Job: carry a loudspeaker on top of a column, out of sight. The cabinet is 135 × 320 mm; the plate must stay hidden under it. Datum: the cabinet's middle, y to the rear.

The column is 50 × 100 mm (long side along y), centred at y = 20, with a flat closed top. One M8 screw holds the plate there. Its flat head is 23 mm across and 2.5 mm thick, with a 10 mm neck below, and must not stand proud. Two 5 mm dowels rise 2.5 mm from the column at y = -18 and y = 58. Dowels and holes each keep to a 0.15 mm position zone.

Four soft pads, 14 mm across, go on the corners. An M6 screw must reach the cabinet from below at y = 85 to 95.

Loads: 350 N centred, or a hand pressing 200 N on the middle of the front edge. Keep it under 1.2 kg. Matt black, 2,000 a year.

The front overhang sets the thickness. At 110 × 290 mm the plate stays hidden, and its front edge is 115 mm from the column. The hand gives 23,000 N mm. If only the 50 mm above the column resists, 4 mm of S235 steel sees 172 MPa, below its 235 MPa yield; 3 mm would see 307. It weighs about 1 kg.

The outline and an 8 × 24 mm slot at y = 90 are laser cut. The slot is wider than the plate is thick, which suits the cut, and passes the M6 screw.

A milled counterbore, 24 mm wide and 2.5 mm deep, sinks the screw head flush and leaves 1.5 mm to clamp on. The hole below is 11 mm, for the neck. The dowels enter 5.3 mm pockets from below, 3 mm deep, so the upper face stays closed there.

Corner radii of 8 mm leave a 1 mm margin round the pads. The plate is then powder coated, with its dowel pockets masked.

The model, in CadQuery:

```python
"""Top plate."""

import cadquery as cq

EDGE_BREAK = 0.5  # round the plate's outline, above and below
COLUMN_Y = 20
PIN_D = 5
PIN_SPAN = 76
PIN_HOLE_D = PIN_D + 0.3
PIN_POCKET = 3
TOP_W, TOP_D, TOP_T, TOP_R = 110, 290, 4, 8
SLOT_W, SLOT_L, SLOT_R, SLOT_Y = 8, 24, 2, 90
HEAD_D = 23
HEAD_T = 2.5
NECK_D = 10
SEAT_D, NECK_HOLE_D = HEAD_D + 1, NECK_D + 1

top = (
    cq.Workplane("XY")
    .rect(TOP_W, TOP_D)
    .extrude(TOP_T)
    .edges("|Z")
    .fillet(TOP_R)
    .faces("|Z")
    .edges()
    .chamfer(EDGE_BREAK)
)

# passes a speaker's own M6 fixing screw
slot = (
    cq.Workplane("XY", origin=(0, SLOT_Y, 0))
    .rect(SLOT_W, SLOT_L)
    .extrude(TOP_T)
    .edges("|Z")
    .fillet(SLOT_R)
)
top = top.cut(slot)

top = (
    top.faces(">Z")
    .workplane(origin=(0, COLUMN_Y, TOP_T))
    .cboreHole(NECK_HOLE_D, SEAT_D, HEAD_T)
)

# blind, from below
pin_holes = (
    cq.Workplane("XY", origin=(0, COLUMN_Y, 0))
    .pushPoints([(0, -PIN_SPAN / 2), (0, PIN_SPAN / 2)])
    .circle(PIN_HOLE_D / 2)
    .extrude(PIN_POCKET)
)
top = top.cut(pin_holes)

result = top
```
